A flat cable harness, 13.5 x 2.7 mm, hangs in a rolling loop inside a robot's column and follows the lift. It needs a smooth track, and the fixed cables beside it must stay out of the loop. Ten a year.

Origin: the front end of the lowest of three M4 pillars. The others stand 265 and 530 mm above it, in the same plane.

- The harness runs vertically in front of the pillars. Seen from the front, its middle is 11.25 mm to the right of their line. It is clamped at the top pillar.
- The loop has a radius of 27 mm, with its moving leg in front. Its lowest point moves between z = −35 and 340.
- Fixed cables run down further right; their nearest edge is 23.2 mm from the pillars' line.
- The moving leg hangs from a cup on the lift. The cup travels from z = 53 upward, 37 to 63 mm in front of the pillars, and reaches 19.5 mm to the right of their line.

The harness must not rub on screw heads or edges. Loads are only the cables' own.

One angle does both jobs. Its rear leg, 28 mm wide, is the track, and its side leg, 64 mm deep, is the fence. The loop reaches about 57 mm forward of the track, so the side leg is deep enough for all of it.

The sheet is 2 mm 5052-H32, laser-cut and folded once at an inner radius of 2 mm. The side leg fills 20 to 22 mm from the pillars' line. That leaves 2 mm to the harness, whose edge is at 18, and about 1 mm to the fixed cables. The harness thus lies on the flat, which starts where its edge is.

The lift's cup passes the side leg with only 0.5 mm to spare, and a fold 1° too tight would bring the leg's front 1.1 mm inward, into the cup's way. The fold must therefore be 90 to 91°, never less, and the guide is pushed to the right in its holes while its screws are tightened.

The guide is 587 mm long and starts 37 mm below the lowest pillar. In its lowest position the loop meets the track 29 mm above its foot, at z = −8, so it always rolls onto metal. For that alone 575 mm would do, but the loop's bottom, at z = −35, would then hang 10 mm below the side leg, where nothing keeps the fixed cables out. With 12 mm more at its foot, the side leg ends 2 mm below the loop's lowest point.

Three 4.5 mm holes take the screws. The head of an M4 button screw clears the harness by about 0.7 mm.

The model, in CadQuery:

```python
"""Harness guide. The flat harness rolls on one leg; the other keeps the fixed cables out of its way.

The brief's origin, the front end of the lowest pillar, lies at (4, -30, 600) here. The front is toward -x, and right is toward -y.
"""

import cadquery as cq

SHEET_T = 2
GUIDE_X = (-60, 4)
GUIDE_Y = (-52, -24)
GUIDE_Z = (563, 1150)  # the foot lies 2 below the loop's lowest point
GUIDE_SCREWS = [(-30, z) for z in (600, 865, 1130)]
CLEARANCE = {2: 2.4, 2.5: 2.9, 3: 3.4, 4: 4.5, 5: 5.5, 6: 6.6, 8: 9}


def folded(x, y, t, plane):
    """The section of a sheet that is folded square, at an inner radius of one thickness."""
    bend_x, bend_y = x[1] - 2 * t, y[0] + 2 * t
    return (
        plane.moveTo(x[0], y[0])
        .lineTo(bend_x, y[0])
        .tangentArcPoint((x[1], bend_y), relative=False)
        .lineTo(x[1], y[1])
        .lineTo(x[1] - t, y[1])
        .lineTo(x[1] - t, bend_y)
        .tangentArcPoint((bend_x, y[0] + t), relative=False)
        .lineTo(x[0], y[0] + t)
        .close()
    )


GUIDE_FACE = GUIDE_X[1] - SHEET_T

guide = folded(GUIDE_X, GUIDE_Y, SHEET_T, cq.Workplane("XY", origin=(0, 0, GUIDE_Z[0]))).extrude(GUIDE_Z[1] - GUIDE_Z[0])
screw_holes = (
    cq.Workplane("YZ", origin=(GUIDE_FACE, 0, 0))
    .pushPoints(GUIDE_SCREWS)
    .circle(CLEARANCE[4] / 2)
    .extrude(SHEET_T)
)

result = guide.cut(screw_holes)
```
